Please design the piece that closes the front of our cardboard robot's body; the same piece closes the rear. That makes 100 a year for 50 robots.

The body is a box of 1.5 mm board. Its side walls are 93 mm apart over their outsides and 94.5 mm high, and the floor lies between them at the very bottom. The top plate rests on the walls and on your piece. Your piece is glued to the edges of walls and floor and keeps the box square.

Through the front, pupils see and press a controller 51.6 mm wide and 42 mm high. Through the rear they lift out a battery case that stands 62 mm high and 49 mm wide, with their fingers round it. It stands on the floor, and hook and loop holds it 1.5 mm off one side wall. At the rear, further strips of board 4.6 mm wide are glued to the inside of your piece, between the walls with 0.4 mm of play, to carry a removable panel. A second ply on them stops the panel, and reaches 2 mm into the window at each side and above.

One shape has to serve both ends, so the rear decides the opening. A window 80 mm wide and 83.5 mm high shows the whole controller. At the rear the panel's stop leaves 76 x 81.5 mm of it. The battery case isn't in the middle of that: 5.5 mm of its width is hidden on the wall side, and its lowest 4 mm is behind the sill. Fingers reach it at its other side, where 32.5 mm is free, and over its top, where 23.5 mm is. They draw it at least 5.5 mm away from the wall, lift it over the sill and take it out.

What remains is a closed border, 6.5 mm at the sides and 5.5 mm above and below. At the sides 1.5 mm covers the wall's edge, and the other 5 mm is a lip that takes the 4.6 mm strips with their play. Below, 1.5 mm covers the floor and 4 mm stands up as a sill.

I keep the border in one piece. Four separate strips would leave the corners to glue alone, and the corners are what hold the box square. It is 1.5 mm E-flute board, cut by laser, 93 x 94.5 mm outside.

The part in build123d (millimetres):

```python
"""Frame."""

from build123d import *

BOARD = 1.5  # kraft E-flute board; the flutes between its two liners are drawn solid
PAPER = 0.25  # one liner, or the fluting, of that board
FLUTE_PITCH = 3.3
FLUTE_SHOW = 0.25  # the board's own flutes are drawn this deep where they open at a cut edge
BODY_W = 93
BODY_H = 96
WINDOW_W, BORDER = 80, 5.5
WALL_H = BODY_H - BOARD
WINDOW_H = WALL_H - 2 * BORDER


def flute_ends(length):
    """The openings of the flutes along a cut edge of that length; y runs across the board from its middle."""
    count, half, high = int(length / FLUTE_PITCH) - 1, FLUTE_PITCH / 2 - 2 * PAPER, BOARD / 2 - PAPER
    with BuildSketch() as ends:
        for way, row in ((1, count), (-1, count + 1)):
            with GridLocations(FLUTE_PITCH, 0, row, 1):
                Polygon((-way * half, -way * high), (way * half, -way * high), (0, way * (high - PAPER)), align=None)
    return ends.sketch


def cut_edge(y):
    """The middle of a flat piece's edge that runs along x."""
    return Plane((0, y, BOARD / 2), x_dir=(1, 0, 0), z_dir=(0, -1, 0))


with BuildPart() as frame:
    with BuildSketch():
        Rectangle(BODY_W, WALL_H)
        Rectangle(WINDOW_W, WINDOW_H, mode=Mode.SUBTRACT)
    extrude(amount=BOARD)
    extrude(cut_edge(-WINDOW_H / 2) * flute_ends(WINDOW_W), amount=FLUTE_SHOW, both=True, mode=Mode.SUBTRACT)

result = frame.part
```
